Design the body that joins stator and end shields of a direct-drive centrifuge motor, 200 a year. The steel stator stack is 120.09 mm in diameter and 70 long; its windings stand out 22 mm at each end, and a groove 6.2 wide and 3 deep runs along it. The upper shield has a spigot of 119.94 mm, the lower one of 114.94, both 3 mm long, and each is held by four M5 screws on a 130 mm circle. The shields carry the shaft's bearings, and the rotor runs in the stator with a gap of only 0.5 mm. Peak torque is 5 N m. The motor gets warm. It is let down through the 141 mm hole of the flange that carries it, and through a 150 mm hole below.

With a 0.5 mm air gap, the stator must sit true to the bearings. I turn the housing from 6061 tube and cut the 120 mm seat, its stop face and the bore for the lower spigot in one chucking, since that bore centres the lower bearing. The stop is a 2.5 mm ledge, below which the bore is 115 mm for the lower spigot.

The stack is 0.09 mm larger than its seat. Heating the housing by 100 K opens the bore by 0.28 mm, so the stator drops in. In service aluminium grows more than steel, by about 0.0014 mm per kelvin on this diameter, and at some 65 K the grip is gone. An M6 hole through the wall, level with the middle of the stack, therefore takes a set screw that reaches into the groove and holds the torque.

The length is 70 + 2 × 22 for the stator, 2 × 3 for the spigots and 5 mm of air at each end: 130 mm. An outside diameter of 140 leaves at least 2.5 mm of metal on each side of the M5 threads.

The model, in CadQuery:

```python
"""Motor housing."""

import cadquery as cq

PITCH = {2: 0.4, 3: 0.5, 4: 0.7, 5: 0.8, 6: 1, 8: 1.25, 10: 1.5, 12: 1.75, 20: 2.5}  # metric coarse
MOTOR_R = 70
MOTOR_L = 130
STATOR_R = 60
STATOR_SEAT = 30
STACK_L = 70
MOTOR_SCREW_R = 65
STATOR_KEY = (6, 12, 3)


def blind_threads(body, face, m, depth):
    """Tapped blind holes, drilled three pitches deeper."""
    for d, deep in ((m, depth), (round(m - PITCH[m], 1), depth + 3 * PITCH[m])):
        body = (
            body.faces(face)
            .workplane(origin=(0, 0, 0))
            .polarArray(MOTOR_SCREW_R, 45, 360, 4)
            .hole(d, deep)
        )
    return body


HOUSING_PROFILE = [(STATOR_R - 2, 0), (MOTOR_R - 0.5, 0), (MOTOR_R, 0.5), (MOTOR_R, MOTOR_L - 0.5), (MOTOR_R - 0.5, MOTOR_L), (STATOR_R + 0.5, MOTOR_L), (STATOR_R, MOTOR_L - 0.5),
                   (STATOR_R, STATOR_SEAT), (STATOR_R - 2.5, STATOR_SEAT), (STATOR_R - 2.5, 0.5)]
HOUSING_TAP = 14

housing = cq.Workplane("XZ").polyline(HOUSING_PROFILE).close().revolve(360, (0, 0), (0, 1))
housing = blind_threads(housing, ">Z", 5, HOUSING_TAP)
housing = blind_threads(housing, "<Z", 5, HOUSING_TAP)

stator_key = (
    cq.Workplane("YZ", origin=(STATOR_R - STATOR_KEY[2], 0, STATOR_SEAT + STACK_L / 2))
    .circle(STATOR_KEY[0] / 2)
    .extrude(2 * STATOR_KEY[1])
)
housing = housing.cut(stator_key)

result = housing
```
